We need the long body of a belt-driven axis that lies flat on a table. Datum: table top, centre line.

- End housings 618 apart. Each has a tongue 17.7 wide, 2.65 to 7 up. The left one takes two M4 screws at ±13, 4 up.
- Belt, 15 wide: upper run at 35.4 to 37.8, lower run at 12.2 to 14.6. Belt shoes 18.4 wide travel along the upper run, down to 31.6.
- Two 6 mm hardened rods at ±14, 34.5 up. Rollers press on them from outside; their rims reach in to ±16, between 30.5 and 38.5 up.
- The carriage's ceiling is at 40.5.
- M5 slot nuts, 10 wide and 4 thick, along both sides, 12.5 up.

The belt squeezes the body with 370 N. A misused head lifts the front rod with 237 N at each of two rollers. 120 a year, for five years.

Everything here runs the full length, so one hollow 6063 extrusion does it all; only the left end's two M4 screw ports are tapped.

The top channel is 19.2 wide with its floor at 30, which leaves 0.4 beside each shoe and 1.6 under it. The belt returns through a closed tunnel, whose lower part also takes the housings' tongues. Side slots at 12.5 hold the M5 nuts. The body is 40 wide at its base and 39 high, 1.5 below the carriage.

At the rods the flanks draw in to ±15.2, clear of the roller rims by 0.8. The rods are laid into open grooves from the side, and the lips are rolled down over them. The finished mouth is 5.5 wide, so a 6 mm rod can't leave, and no long bore is needed. How the lips bear the 237 N lift is to be tested.

The part in CadQuery (millimetres):

```python
"""Module body."""

import cadquery as cq

MOD_L = 618
MOD_W = 40
MOD_H = 39
SIDE_SLOT, SIDE_LIP, SIDE_FLOOR = 12.5, 18.5, 14
CHANNEL, CHANNEL_FLOOR = 9.6, 30
PORT_Y, PORT_Z = 13, 4  # screw ports of the body
ROD_D = 6
ROD_Y = 14
ROD_Z = 34.5
ROD_FLANK = 15.2
CORE = {3: 2.5, 4: 3.3, 5: 4.2, 6: 5, 8: 6.8}


def both_sides(half):
    """A closed outline from its right half, which runs from the bottom to the top."""
    return [*half, *[(-u, v) for u, v in reversed(half) if u]]


def bores(y, z, d, depth):
    """A pair of round tools along the body, one on each side."""
    return cq.Workplane("YZ").pushPoints([(-y, z), (y, z)]).circle(d / 2).extrude(depth)


def body():
    """With its lips rolled down on the rods."""
    w, s = MOD_W / 2, SIDE_SLOT
    outside = [(0, 0), (w - 0.5, 0), (w, 0.5), (w, s - 2.7), (SIDE_LIP, s - 2.7), (SIDE_LIP, s - 5.2), (SIDE_FLOOR, s - 5.2), (SIDE_FLOOR, s + 5.2), (SIDE_LIP, s + 5.2),
               (SIDE_LIP, s + 2.7), (w, s + 2.7), (w, 25), (19, 26.2), (17.5, 26.6), (ROD_FLANK, 29), (ROD_FLANK, MOD_H - 0.6), (14.6, MOD_H),
               (CHANNEL + 0.5, MOD_H), (CHANNEL, MOD_H - 0.5), (CHANNEL, CHANNEL_FLOOR), (0, CHANNEL_FLOOR)]
    inside = [(0, 2.5), (9, 2.5), (9, 7), (11.5, 9.5), (11.5, 20), (17.7, 20), (17.7, 23.8), (16, 24.6), (13, 27.5), (0, 27.5)]  # the belt returns here
    return (
        cq.Workplane("YZ")
        .polyline(both_sides(outside)).close()
        .polyline(both_sides(inside)).close()
        .extrude(MOD_L)
        .cut(bores(ROD_Y, ROD_Z, ROD_D, MOD_L))
        .cut(bores(PORT_Y, PORT_Z, CORE[4], MOD_L))
    )


result = body().cut(bores(PORT_Y, PORT_Z, 4, 10))
```
